A batting tee's pole is locked at each height by one button, pushed outward by a spring strip. Distances here are from the pole's axis.

The strip is 0.8 mm thick, has a 3.7 mm hole, and its outer face is at 9.5 mm. The button passes a 6.8 mm hole in the inner tube (outside radius 13.25 mm) and enters a 6.5 mm hole in the outer tube, whose wall runs from 13.45 to 15.5 mm.

It carries 150 N across itself, from one tube to the other. When a bare thumb presses it level with the outer tube, sliding the tubes must push it in the rest of the way. At least 3 mm should show for the thumb. It must stay fixed to the strip through years of use in rain and grit. We use 60,000 a year.

The button is a small round shape with a rivet end, which can be cold headed from wire. Brass C260 heads well, rivets without cracking and does not rust.

The shank is 6.3 mm, 0.2 mm under the outer hole, so the lock has little slack. In shear it sees 150 N / 31 mm² = 4.8 MPa. The full diameter runs out to 17 mm from the axis, past the outer tube's face, so the whole wall bears on it.

The tip stands at 19.5 mm, so 4 mm shows. Its last 2.5 mm is a 45 degree nose with a 1.6 mm round end. The wall is only 2.05 mm, so a button pressed flush has just its nose in the hole, and the hole's edge cams it in.

A 3.5 mm tail goes through the strip and is peened to a head 5.2 mm across and 0.8 mm high.

The model, in CadQuery:

```python
"""Lock button. Along z; the shoulder that bears on the spring is at z = 0."""

from math import sqrt
import cadquery as cq

HOLE_D = 6.5
MIDDLE_D = 26.5
WALL = 2.5
BUTTON_REACH, NOSE_R = 19.5, 1.6  # the button's 45 degree nose is longer than the outer tube's wall is thick: pressed flush, the hole's edge cams it in
BUTTON_D = HOLE_D - 0.2  # its shank, which carries the inner tube
TAIL_D = 3.5
RIVET_D = 5.2
RIVET_H = 0.8
STRIP_T = 0.8
STRIP_W = 10
MIDDLE_BORE = MIDDLE_D - 2 * WALL
LEG_X = -sqrt(MIDDLE_BORE**2 - STRIP_W**2) / 2  # minus the distance from the pole's axis to the strip's outer face, whose edges lie on the inner tube's bore
riveted = True

r, crown = BUTTON_D / 2, BUTTON_REACH + LEG_X - NOSE_R

button = (
    cq.Workplane("XZ")
    .lineTo(r, 0)
    .lineTo(r, crown + NOSE_R * sqrt(2) - r)
    .lineTo(NOSE_R / sqrt(2), crown + NOSE_R / sqrt(2))
    .tangentArcPoint((0, crown + NOSE_R), relative=False)
    .close()
    .revolve(360, (0, 0, 0), (0, 1, 0))
    .faces("<Z")
    .workplane()
    .circle(TAIL_D / 2)
    .extrude(STRIP_T)
    # the head, or the length of tail that is peened into it
    .faces("<Z")
    .workplane()
    .circle((RIVET_D if riveted else TAIL_D) / 2)
    .extrude(RIVET_H if riveted else RIVET_H * (RIVET_D / TAIL_D) ** 2)
)

result = button
```
